This is the half of a quick-release torch coupling that stays on a welding robot. Datum: flange centre, z up, x towards the torch.
- Flange at z = 0: four M6 on a 50 mm circle at 45°, 8 N m each. A 6 mm grooved pin at y = 25 and a spigot with a 10 mm stem at the centre press into this part.
- The tool half slides home towards −x on two wedges with 45° undersides. Their flanks meet at x = 10.5, z = −3 (90° in plan) and x = −35, z = −6.5 (60°).
- Its rests push up to z = −4 at x −16.5 to −10.5, y ±26.5 to ±31. Its floor is at z = −15.
- Its catch teeth face +x at x = −22 and 21.5; stop them after 2.5 mm.
- Its keel, 21 mm wide, ends at x = −2.8; lifted over the catches, it must stop after 12 mm, where the halves part. Its shelves, y ±11.5 to ±25.5, reach back to x = −26.5 with their tops at z = −12.4. The arm's face lies below at z = −20.
- An M6 lock screw along x at z = −6.5 pulls 830 N into a loose nut, 18 × 10 × 5 mm.
- Steady tilt 8 N m; a hand load of 150 N sideways at x = 122, z = −126; air to 40 °C; insulating; 60 a year.

The wedges, hook and catches load this plate in every direction, and it must insulate. Powder-printed PA12 suits both, being nearly as strong across its layers as along them. It is printed on its side, so that hook and seats lie in the layers.

The plate is 64 mm wide and 63 mm long, with a 4 mm web against the flange. Two V seats match the wedges' 45° undersides, so the lock screw pulls the tool half up as well as in. The hook's two ends stop at z = −14.8, 0.2 mm above the tool half's floor. The last turn closes that gap and loads the hook.

8 N m on an M6 screw is about 6,700 N, which would crush nylon. The plate is 6.75 mm thick at each screw, with a 9 mm hole for a 6.5 mm steel sleeve. The washer squeezes the nylon by 0.25 mm, then bears on steel.

Teeth at x = 24 and a sill at x = −19.5 catch the tool half. The nut's pocket opens at the top face.

The part in build123d (millimetres):

```python
"""Robot plate. Stays on the robot. Its top face mates with ISO 9409-1-50-4-M6."""

import math
from build123d import *

SLEEVE_D = 9  # steel sleeves for M6
SLEEVE_L, SLEEVE_NIP = 6.5, 0.25  # the flange sleeves; the washers squeeze the robot plate by that much before the sleeves take the load
CLEAR = {3: 3.4, 5: 5.5, 6: 6.6}  # clearance holes
SLOT_EXTRA = 0.5
SLOT_LEAD = 0.3
EDGE = 0.5  # broken edges of printed pieces
PLAY = 1  # between faces of the two plates that pass each other
SEAM = 1.5  # between the hooks and the walls: the lock screw's take-up, enough for faces that are each 0.2 off
FLANGE_PCD = 50
DOWEL_D = 6
DOWEL_AT = (0, FLANGE_PCD / 2)
FLANGE_BOLTS = [(FLANGE_PCD / 2 * math.cos(math.radians(a)), FLANGE_PCD / 2 * math.sin(math.radians(a))) for a in range(45, 360, 90)]
FLANGE_GRIP = SLEEVE_L + SLEEVE_NIP
FLANGE_BORE = 12.6
STEM_HOLE = 10
TIGHT = 0.05
DOWEL_HOLE = DOWEL_D - TIGHT
ADAPTER = 64
ADAPTER_H = 20
WEB = 4
FLOOR = 5
HEEL_GAP = 1.2
WALL_X, HOOK_W = 19, 9.8  # each plate's wall begins here, and the other's hook lies beside it
WINDOW_R, HOOK_R = (6, 4.5), 1
HOOK_GAP = 0.2
NOSE_X, NOSE_Y, NOSE_LEAD = 31, 25, 3  # the robot plate's nose, in the tool plate's front wall
SLOPE = 7  # length and height of the seats' slopes
FRONT_VEE, REAR_VEE = (10.5, -3, 90), (-35, -6.5, 60)  # x of the point, z where the slope begins, angle between the flanks
NOTCH_X = 19.5
NOTCH_Y = 5.5
LIP_X, TONGUE_X, TONGUE_Z = -17, -26, -13  # the rear seat's mouth; the end and underside of the V in it
KEEL = 10.5
KEEL_IN = 1.5
CATCH_T, CATCH_GAP, CATCH_PASS, CATCH_LEAD = 2.5, 2.5, 0.5, 1.2  # a tooth's thickness; the slide and drop until it catches; room over it when lifted; lead-in
LUG_Y, LUG_Z = 28.5, -8  # the front catches, on the nose's sides
SHELF_X, SHELF_Z = -26.5, -12.4  # the tool plate's shelves under the rear flange screws
LOCK_Z, LOCK_SEAT, LOCK_L = -6.5, 40.7, 30
LOCK_NUT, LOCK_NUT_X, LOCK_NUT_SINK = (10, 18, 5), 16.2, 1.6  # a plate nut: height, width, thickness; the face that it bears on; it sinks with the tool plate
HOOK_X = WALL_X - SEAM
HEEL_X = WALL_X - SEAM - HOOK_W
FLOOR_Z = FLOOR - ADAPTER_H
LUG_X, SILL_X = WALL_X + CATCH_T + CATCH_GAP, LIP_X - CATCH_T  # the faces that catch
SIDES = (-1, 1)
FROM_RIGHT = (Align.MAX, Align.CENTER)
HANGING = (Align.CENTER, Align.CENTER, Align.MAX)


def outline(points, plane=Plane.XZ):
    """A face through the corners; a third number rounds that corner."""
    with BuildSketch(plane) as sketch:
        with BuildLine():
            Polyline(*[p[:2] for p in points], close=True)
        make_face()
        for x, y, radius in (p for p in points if len(p) == 3):
            fillet(sketch.vertices().sort_by_distance((x, y, 0))[0], radius)
    return sketch.sketch


def slab(points, y0, y1):
    """A side outline (x, z), from y0 to y1."""
    with BuildPart() as part:
        extrude(outline(points, Plane.XZ.offset(-y0)), amount=y1 - y0, dir=(0, 1, 0))
    return part.part


def block(x0, x1, y0, y1, z0, z1):
    return Solid.make_box(x1 - x0, y1 - y0, z1 - z0, Plane((x0, y0, z0)))


def upright_slot(d, x0, x1, z0, z1):
    """A slot across x in the middle plane, between two rounds at z0 and z1."""
    with BuildPart() as slot:
        with BuildSketch(Plane.YZ.offset(x0)):
            with Locations((0, (z0 + z1) / 2)):
                SlotCenterToCenter(z1 - z0, d, rotation=90)
        extrude(amount=x1 - x0)
    return slot.part


def vee(point_x, top_z, angle, seam=0):
    """A V that points to -x, with undercut flanks: a seat, or with the seam what bears in it."""
    x, z, spread = point_x + seam, top_z - seam, math.tan(math.radians(angle / 2))
    flank = [(x, 0), (x, z), (x + SLOPE, z - SLOPE), (x + SLOPE, -ADAPTER_H), (x + ADAPTER, -ADAPTER_H), (x + ADAPTER, 0)]
    with BuildPart() as wedge:
        extrude(outline(flank), amount=ADAPTER, dir=(1, spread, 0))
        mirror(about=Plane.XZ)
    return wedge.part


def nose(x, y, z):
    """The robot plate's nose, or the room for it."""
    with BuildPart() as part:
        with BuildSketch() as plan:
            with Locations((x, 0)):
                Rectangle(x - HOOK_X + HOOK_W / 2, 2 * y, align=FROM_RIGHT)
            chamfer(plan.vertices().group_by(Axis.X)[-1], NOSE_LEAD)
        extrude(amount=z)
    return part.part


def both_sides(x0, x1, y0, y1):
    """Two rectangles, from x0 to x1 and from y0 to y1 each side of the middle."""
    with BuildSketch() as pair:
        with Locations(*[((x0 + x1) / 2, side * (y0 + y1) / 2) for side in SIDES]):
            Rectangle(x1 - x0, y1 - y0)
    return pair.sketch


half, under, foot, heel = ADAPTER / 2, FLOOR_Z + PLAY, FLOOR_Z + HOOK_GAP, HEEL_GAP - ADAPTER_H
sill, pit, flare = TONGUE_Z - CATCH_PASS, TONGUE_Z - CATCH_GAP - PLAY, WINDOW_R[0] + KEEL_IN
with BuildPart() as plate:
    extrude(outline([(-half, 0), (HOOK_X, 0), (HOOK_X, foot, HOOK_R), (HEEL_X, foot, HOOK_R), (HEEL_X, -WEB, WINDOW_R[0]),
                     (-WALL_X, -WEB), (-WALL_X, heel), (-half, heel)]), amount=half, both=True)
    chamfer(plate.faces().filter_by(Plane.XZ).edges() + plate.edges().filter_by(Axis.Y).group_by(Axis.X)[0], EDGE)
    add(block(0, NOSE_X, -NOSE_Y, NOSE_Y, FLOOR_Z, under), mode=Mode.SUBTRACT)  # only the hook's ends bear
    add(nose(NOSE_X, NOSE_Y, under))
    with BuildSketch(Plane.XY.offset(-WEB)):  # the keel's stop: its flared sides centre the plates for the slide
        with Locations((HEEL_X + KEEL_IN, 0)):
            Trapezoid(2 * (KEEL + PLAY / 2 + flare), flare, 45, rotation=-90, align=(Align.CENTER, Align.MAX))
    extrude(amount=FLOOR_Z, mode=Mode.SUBTRACT)
    tooth = [(LUG_X, under), (LUG_X + CATCH_T, under), (LUG_X + CATCH_T, LUG_Z - CATCH_LEAD), (LUG_X + CATCH_T - CATCH_LEAD, LUG_Z), (LUG_X, LUG_Z)]
    add([slab(tooth, NOSE_Y, LUG_Y), slab(tooth, -LUG_Y, -NOSE_Y)])  # front catches
    add(vee(*FRONT_VEE) & block(NOTCH_X, half, -half, half, -ADAPTER_H, 0), mode=Mode.SUBTRACT)  # front seat
    add(block(NOTCH_X, half, -NOTCH_Y, NOTCH_Y, FLOOR_Z, 0), mode=Mode.SUBTRACT)
    add(block(-WALL_X, LIP_X, FLANGE_BOLTS[2][1], FLANGE_BOLTS[1][1], heel, -WEB))  # lips of the rear seat
    over_sill = [(TONGUE_X - SEAM, -WEB), (0, -WEB), (0, sill - CATCH_LEAD), (LIP_X, sill - CATCH_LEAD), (LIP_X - CATCH_LEAD, sill),
                 (SILL_X, sill), (SILL_X, pit), (TONGUE_X - SEAM, pit)]
    add(vee(*REAR_VEE) & slab(over_sill, -KEEL - PLAY / 2, KEEL + PLAY / 2), mode=Mode.SUBTRACT)  # rear seat, and the pit behind its sill
    with BuildSketch(Plane.XY.offset(SHELF_Z + PLAY)):  # room for the tool plate's shelves
        add(both_sides(SHELF_X - SEAM, 0, KEEL, NOSE_Y + SEAM))
    extrude(amount=SHELF_Z, mode=Mode.SUBTRACT)
    with Locations(*FLANGE_BOLTS):
        Cylinder(FLANGE_BORE / 2, ADAPTER_H, align=HANGING, mode=Mode.SUBTRACT)
        Cylinder(FLANGE_BORE / 2, FLANGE_GRIP, align=HANGING)
        CounterSinkHole(SLEEVE_D / 2, SLEEVE_D / 2 + SLOT_LEAD, FLANGE_GRIP, 90)
    CounterSinkHole(STEM_HOLE / 2, STEM_HOLE / 2 + EDGE, WEB + PLAY, 90)
    with Locations(DOWEL_AT):
        CounterSinkHole(DOWEL_HOLE / 2, DOWEL_HOLE / 2 + EDGE, WEB + PLAY, 90)
    add(upright_slot(CLEAR[6], LOCK_SEAT - LOCK_L - SEAM, NOTCH_X, LOCK_Z - LOCK_NUT_SINK, LOCK_Z), mode=Mode.SUBTRACT)
    with BuildSketch():  # the lock nut's pocket
        with Locations((LOCK_NUT_X, 0)):
            Rectangle(LOCK_NUT[2] + SLOT_EXTRA, LOCK_NUT[1] + SLOT_EXTRA, align=FROM_RIGHT)
    extrude(amount=LOCK_Z - LOCK_NUT_SINK - LOCK_NUT[0] / 2, mode=Mode.SUBTRACT)

result = plate.part
```
